One cross member of the cart's frame also carries the two proximity switches that watch the lifting deck. It is 1,360 long between two upright plates. Measure from the middle of its flat face.

The switches are M18 with nuts 24 across flats on both sides. They stand square to the face, 60 to the left seen from behind it, one 84 below and one 80 above the middle. Each must adjust 6 mm up and down, because the welded deck varies.

On the same face, from 490 to 680 out on each side and 117 to 142 below, the edge of a cylinder's bed is welded on. The cylinder brings 78 kN, most of which goes into the upright plates.

Cable trays pass 402 to 488 out, undersides 123 below. All the frame's cross members share one opening for them, 138 x 56, centred 420 out and 95 below. Height available: 340. We need 40 a year.

The face has to stay flat for switches and bed edges, and stiff enough to hold a switching gap of a few millimetres. I bend a channel from 10 mm S235, 330 high with 80 mm flanges, and turn the flanges away from the beds.

Even if half a cylinder's load came in 100 mm from the end, it would bring 39 kN x 0.1 m = 3.9 kN m, about 10 MPa in this section.

Each switch gets an upright slot 18.5 wide and 30.5 long: the thread's 18 with a little play, plus 6 of travel each way. Nuts 24 across bridge the slot on both faces, so no bracket is needed.

The tray openings keep the shared pattern, with 5 mm corner radii. Everything is cut flat by laser before bending, so the slots cost no extra set-up. The flanges' toes are dressed by 0.5 before welding and painting.

The part in build123d (millimetres):

```python
"""Switch beam."""

from build123d import *

GAUGE = 1600  # between the rail heads
RAIL_HEAD = 68
RAIL_X = (GAUGE + RAIL_HEAD) / 2
DECK_W = 2000
SIDE_X = DECK_W / 2 - 12
BEAM_HALF = SIDE_X - RAIL_X
INNER_X = RAIL_X - BEAM_HALF
CROSS_H, CROSS_FLANGE, CROSS_T, CROSS_R, CROSS_Z = 330, 80, 10, 12, 354
TRAY_Z = 231
WAY_X, WAY_W, WAY_H = 420, 138, 56  # the cross beams' slot for a cable tray and a hose rail
STROKE = 150
FLAG_H = 24
FLAG_Z = 265
SWITCH_X = -60
SWITCH_SLOT = 18.5
SWITCH_SET = 6
TRIP = 5  # an edge of the flag's foot meets a switch's axis this far before the stroke ends; the pump then runs on for 3 s
SWITCH_Z = (FLAG_Z + TRIP, FLAG_Z + FLAG_H + STROKE - TRIP)
EDGE_BREAK = 0.5  # cut edges that a hand meets are ground back at 45 degrees before painting
SIDES = (-1, 1)


def bent(middle, t, r, plane):
    """The section of a strip t thick, bent along its middle line with the inside radius r."""
    with BuildSketch(plane, mode=Mode.PRIVATE) as sketch:
        with BuildLine() as line:
            FilletPolyline(*middle, radius=r + t / 2)
        trace(line.line, line_width=t)
    return sketch.sketch


def channel():
    """A bent cross beam: its back on z = 0, y up."""
    h, m = (CROSS_H - CROSS_T) / 2, CROSS_T / 2
    with BuildPart(mode=Mode.PRIVATE) as part:
        extrude(bent([(-h, CROSS_FLANGE), (-h, m), (h, m), (h, CROSS_FLANGE)], CROSS_T, CROSS_R, Plane.YZ), amount=INNER_X, both=True)
        chamfer(part.edges().filter_by(Axis.X).group_by(Axis.Z)[-1], EDGE_BREAK)
        with BuildSketch():
            with Locations(*[(s * WAY_X, TRAY_Z + WAY_H / 2 - CROSS_Z) for s in SIDES]):
                RectangleRounded(WAY_W, WAY_H, 5)
        extrude(amount=CROSS_T, mode=Mode.SUBTRACT)
    return part.part


def drilled_beam(holes):
    with BuildPart() as part:
        add(channel())
        extrude(holes, amount=CROSS_T, mode=Mode.SUBTRACT)
    return part.part


with BuildSketch() as ways:
    with Locations(*[(SWITCH_X, z - CROSS_Z) for z in SWITCH_Z]):
        SlotOverall(SWITCH_SLOT + 2 * SWITCH_SET, SWITCH_SLOT, rotation=90)

result = drilled_beam(ways.sketch)
```
